Please design the track that guides the gate of a DN63 vacuum valve up and down. One stands at each side of the body, 1,200 a year in all.

Measure from the body's centre line, its mid-plane and its lower edge. The side walls are 52.5 mm from the centre line, each with a weld seam down its middle that must stay free. The front wall is 14.5 mm from the mid-plane, and the bend between them has a 2.5 mm inside radius. The track goes onto the front wall before the body is closed. It has the height from 8 to 217 mm.

The gate's carrier reaches 43 mm from the centre line. Its rollers, Ø9 x 2.5 mm, lie 44 to 46.5 mm out, and their centres run on the mid-plane from 35 to 162 mm high. Their pins end 49.2 mm out and guide the gate sideways.

The gate is lowered in from above, up to 2.25 mm off the mid-plane. With the valve on its side, one track carries the whole gate, about 10 N. It works in clean vacuum at 1.3e-9 mbar, baked at 150 °C, so no gas may be trapped.

A roller needs a straight groove that stays on the mid-plane, while the only place to stand is the front wall. I mill the track from 304, 195 mm long and 8 mm high, with the groove's centre 14.5 mm from the soles of its feet.

The groove is 9.2 mm wide, 0.2 mm more than the roller. Its floor is 2 mm thick and lies 0.3 mm from the pin ends, which keeps the gate centred sideways.

Over the last 20 mm the groove's sides flare towards 14 mm. The ends also slope at 30° to lead the pins in, which cuts the flare back by 8 mm at the rollers and leaves them a mouth 12 mm wide. A roller up to 1.5 mm off centre enters freely. At 2.25 mm the mouth's corner lies 3.8 mm to the side of the roller's centre, inside its 4.5 mm radius, so the round rim lands on it 2.5 mm below the centre and slides in. Both ends are alike, so one part serves left and right.

Three feet, each 12 mm long and 3 mm high, hold the track off the wall. One short weld at each foot leaves its other sides open for gas to escape. The back stands 1 mm clear of the side seam, and a 2 mm chamfer on each foot clears the bend.

The part in build123d (millimetres):

```python
"""Track. Both ends are alike, so that it serves on either side.

It lies on its back here. X runs along it, from a point 109.5 mm above the body's lower edge.
Y = 0 is the body's mid-plane, with the feet towards -Y.
Z = 0 is the back, 51.5 mm from the body's centre line, and Z points to that line.
"""

from math import radians, tan
from build123d import *

BODY_T = 34
WALL = 2.5
TRACK_W = 15
TRACK_H = 8
TRACK_L = 195
TRACK_GROOVE, TRACK_FLOOR = 9.2, 2
TRACK_FEET, TRACK_FOOT_L, TRACK_FOOT_H, TRACK_HEEL = (-70, 0, 70), 12, 3, 2
TRACK_SOLE = BODY_T / 2 - WALL  # the feet stand on the front wall and centre the groove
TRACK_RAMP, TRACK_TIP, FLARE_W, FLARE_L = 30, 0.3, 14, 20  # lead-in for the gate

end = TRACK_L / 2
with BuildPart() as p:
    with BuildSketch(Plane.XZ.offset(-TRACK_W / 2)):
        half = [(end, 0), (end, TRACK_TIP), (end - (TRACK_H - TRACK_TIP) / tan(radians(TRACK_RAMP)), TRACK_H)]
        Polygon(*half, *[(-x, z) for x, z in reversed(half)], align=None)
    extrude(amount=TRACK_W / 2 + TRACK_SOLE - TRACK_FOOT_H)
    with Locations(*[(x, -TRACK_SOLE) for x in TRACK_FEET]):
        Box(TRACK_FOOT_L, TRACK_FOOT_H, TRACK_H, align=(Align.CENTER, Align.MIN, Align.MIN))
    chamfer(p.edges().filter_by(Axis.X).group_by(Axis.Y)[0].group_by(Axis.Z)[0], TRACK_HEEL)  # clears the shell's bend
    with BuildSketch(Plane.XY.offset(TRACK_FLOOR)):
        flank = [(end, FLARE_W / 2), (end - FLARE_L, TRACK_GROOVE / 2), (FLARE_L - end, TRACK_GROOVE / 2), (-end, FLARE_W / 2)]
        Polygon(*flank, *[(-x, -y) for x, y in flank], align=None)
    extrude(amount=TRACK_H, mode=Mode.SUBTRACT)

result = p.part
```
